- Cushion between a quadcopter's belly plate and its battery, which a strap pulls up against it.
- Datum: centre of the belly plate, x to the nose.
- Eight screw heads stand 1.3 mm proud of the plate, 3.5 mm across, at (±8.1, ±8.1) and (±13.1, ±13.1). They must never touch the battery, a soft pouch of 58 x 30 mm.
- Between the heads the plate is flat to x = ±14 and y = ±11.
- It stays on the plate when the battery is changed.
- The aircraft lands on its battery, so this part takes the knocks. What lies above the battery weighs about 94 g, action camera included.
- One per aircraft, 5,000 a year.

A screw head pressed into a lithium pouch is the thing to prevent, so the pad has to stay thicker than the heads even when squeezed. Foam of 3 mm seems enough: pressed to half its thickness it still stands 0.2 mm above the 1.3 mm heads.

A landing presses it further, though. Firm foam is halved at about 0.1 N/mm², so over 390 mm² and 1.5 mm it takes in at most 0.06 J, which the 94 g above it bring from a fall of 6 cm. From higher up onto hard ground, the heads could reach the pouch. I therefore take solid rubber of 70 Shore A, 3 mm thick. At 5.5 N/mm² its stiffness is 715 N/mm, and a fall of 1 m, 0.92 J, squeezes it by 1.6 mm. That leaves 1.4 mm, 0.1 mm above the heads, and rather more in truth, since rubber stiffens as it is squeezed.

The rubber alone is still not enough. It then presses on the battery with at least 1,150 N, or 2.9 N/mm², and a soft pouch gives by more than 0.1 mm and rises between the bars towards the heads. A 1 mm glass-fibre board of 58 x 30 mm, the battery's own size, is therefore stuck under the pad. It spreads the push, and a head that comes down too far meets the board and not the pouch. A 0.5 mm rubber skin under the board keeps the battery from sliding. Board and skin add about 4 g to the rubber's 1.4 g. They also set the battery 1.5 mm lower, which is asked of the aircraft's layout, and the strap has to reach 3 mm further round. The board hides the arm screws, so whoever changes an arm peels the pad off first and sticks on a new one.

A plain rectangle would lie on the heads and lift off the plate. A cross fits between them. Its bars are 11 mm wide and pass the nearest heads by 0.9 mm. It is 26 mm long and 21 mm wide, which keeps it on the flat of the plate with at least 0.5 mm to spare.

The rubber sheet is bought self-adhesive on both faces, so the pad and its board stay behind when the battery comes off. The skin is sticky on its upper face only. A steel-rule die cuts the cross from sheet in one stroke, and the skin in another. The board is routed and its edges are broken, since the strap bears on them. All the corners are rounded by 1 to 2 mm, since sharp ones peel first.

CAD program (FreeCAD, mm):

```python
"""Battery pad. A rubber cross that lies between the arm screws' heads, and under it a board that keeps the pack off them."""

import math

import FreeCAD as App
import Part
from FreeCAD import Vector

PAD_T, PAD_L, PAD_W, PAD_BAR = 3, 26, 21, 11  # solid rubber, 70 Shore A
SHIELD_T, SHIELD_L, SHIELD_W, SHIELD_R = 1, 58, 30, 2  # glass-fibre board, as large as the pack
SKIN_T = 0.5  # rubber, under the whole board


def whole(half):
    """The corners of a half outline, and their mirror images about the x axis."""
    return [*half, *[(x, -y, r) for x, y, r in reversed(half) if y]]


def outline(corners):
    """A face inside right-angled corners (x, y, radius)."""
    points = [Vector(x, y, 0) for x, y, _ in corners]
    arcs = []
    for i, (_, _, r) in enumerate(corners):
        p = points[i]
        back = (points[i - 1] - p).normalize()
        ahead = (points[(i + 1) % len(points)] - p).normalize()
        middle = p + (back + ahead) * (r * (1 - math.sqrt(0.5)))
        arcs.append((p + back * r, middle, p + ahead * r))
    edges = []
    for i, (start, middle, end) in enumerate(arcs):
        edges.append(Part.LineSegment(arcs[i - 1][2], start).toShape())
        edges.append(Part.Arc(start, middle, end).toShape())
    return Part.Face(Part.Wire(edges))


def pad_corners():
    x, y, bar = PAD_L / 2, PAD_W / 2, PAD_BAR / 2
    return whole([(x, bar, 2), (bar, bar, 1), (bar, y, 2), (-bar, y, 2), (-bar, bar, 1), (-x, bar, 2)])


def shield_corners():
    x, y = SHIELD_L / 2, SHIELD_W / 2
    return whole([(x, y, SHIELD_R), (-x, y, SHIELD_R)])


pad = outline(pad_corners()).extrude(Vector(0, 0, PAD_T))
# Board and skin, stuck under the cross and drawn in one with it
shield = outline(shield_corners()).extrude(Vector(0, 0, -(SHIELD_T + SKIN_T)))

result = pad.fuse(shield).removeSplitter()
Part.show(result)
```
